An operator holds a looped tube handle and speeds a cleaning machine up or down with one finger. The finger piece is wanted, one for each hand. Datum: the handle's middle (x outward) and the throttle's axis (y forward).

- It is screwed on top of a square bar, 8 wide, that lies along the axis: M4 threads at x 72 and 88.
- Bar and finger piece tilt by 15° each way, against the throttle's own stops.
- The housing's side wall ends at x 60.
- The grip tube's inner edge lies at x 142 where y is 14, and at x 149 where y is 54; it closes in front at y 80. The piece must stay 5 clear of it.
- Finger force: 5 N, about 70 ahead of the axis.
- Bare, wet hands. 800 a year; left and right should be the same part.

The finger has to find it from the grip, so the piece reaches from the bar outward and forward, alongside the tube. It starts at x 61, just clear of the housing, and its tip lies at x 108 to 132, about 70 ahead of the axis. At the tip roughly 10 mm remain to the tube; nearer the axis the gap is about 20.

A flat plate does this without a bend, and flat means that the same part turned over serves the other hand. It is aluminium 5052, 5 mm thick, cut by laser. Tumbling takes the sharp edges off for bare fingers, and the bare alloy doesn't rust in the wet.

Two 4.5 mm holes at x 72 and 88 take the M4 screws, so it can't twist on the bar. The outline's corners are rounded by 3 to 14 mm.

CAD program (build123d, mm):

```python
"""Paddle."""

import math
from build123d import *

CUT = Mode.SUBTRACT


def sin(degrees):
    return math.sin(math.radians(degrees))


def tan(degrees):
    return math.tan(math.radians(degrees))


def corner(before, here, after, radius):
    """Start, middle and end of the arc that rounds a corner."""
    a, b = (before - here).normalized(), (after - here).normalized()
    half = a.get_angle(b) / 2
    return here + a * (radius / tan(half)), here + (a + b).normalized() * (radius / sin(half) - radius), here + b * (radius / tan(half))


def rounded_path(corners, closed=False):
    """A wire through corners (u, v) or (u, v, radius)."""
    spots, runs = [Vector(c[0], c[1]) for c in corners], []
    for k, c in enumerate(corners):
        runs.append(corner(spots[k - 1], spots[k], spots[(k + 1) % len(spots)], c[2]) if len(c) > 2 and c[2] > 0 else (spots[k],))
    edges = []
    for k, run in enumerate(runs):
        if len(run) == 3:
            edges.append(Edge.make_three_point_arc(*run))
        following = runs[(k + 1) % len(runs)][0]
        if (closed or k + 1 < len(runs)) and (following - run[-1]).length > 1e-5:
            edges.append(Edge.make_line(run[-1], following))
    return Wire(edges)


def outline(corners):
    """A face inside corners (u, v) or (u, v, radius)."""
    area = sum(a[0] * b[1] - b[0] * a[1] for a, b in zip(corners, [*corners[1:], corners[0]]))
    return Face(rounded_path(corners if area > 0 else corners[::-1], closed=True))


def level(z):
    return Plane.XY.offset(z)


def prism(plane, face, length, mode=Mode.ADD, both=False):
    """Extrudes a face from a plane, in the part that is being built."""
    return extrude(plane * face, length, dir=plane.z_dir, both=both, mode=mode)


def rod(plane, spots, d, length, mode=Mode.ADD):
    """Cylinders that stand on a plane."""
    add([Solid.make_cylinder(d / 2, abs(length), Plane(plane.from_local_coords((*s, min(length, 0))), z_dir=plane.z_dir)) for s in spots], mode=mode)


def holes(plane, spots, d, reach=8):
    """Holes through the wall that lies at a plane."""
    rod(plane.offset(-reach), spots, d, 2 * reach, CUT)


def grid(us, vs):
    return [(u, v) for v in vs for u in us]


CLEAR = {3: 3.4, 4: 4.5, 5: 5.5, 6: 6.6, 8: 9}
PLATE = 5
HOUSING_HALF = 60
PADDLE_SCREWS = (72, 88)

with BuildPart() as part:
    prism(level(-PLATE / 2), outline([(HOUSING_HALF + 1, -9, 3), (116, -9, 14), (132, 68, 6), (108, 72, 6), (97, 14, 10), (HOUSING_HALF + 1, 14, 3)]), PLATE)
    holes(level(0), grid(PADDLE_SCREWS, [0]), CLEAR[4])

result = part.part
```
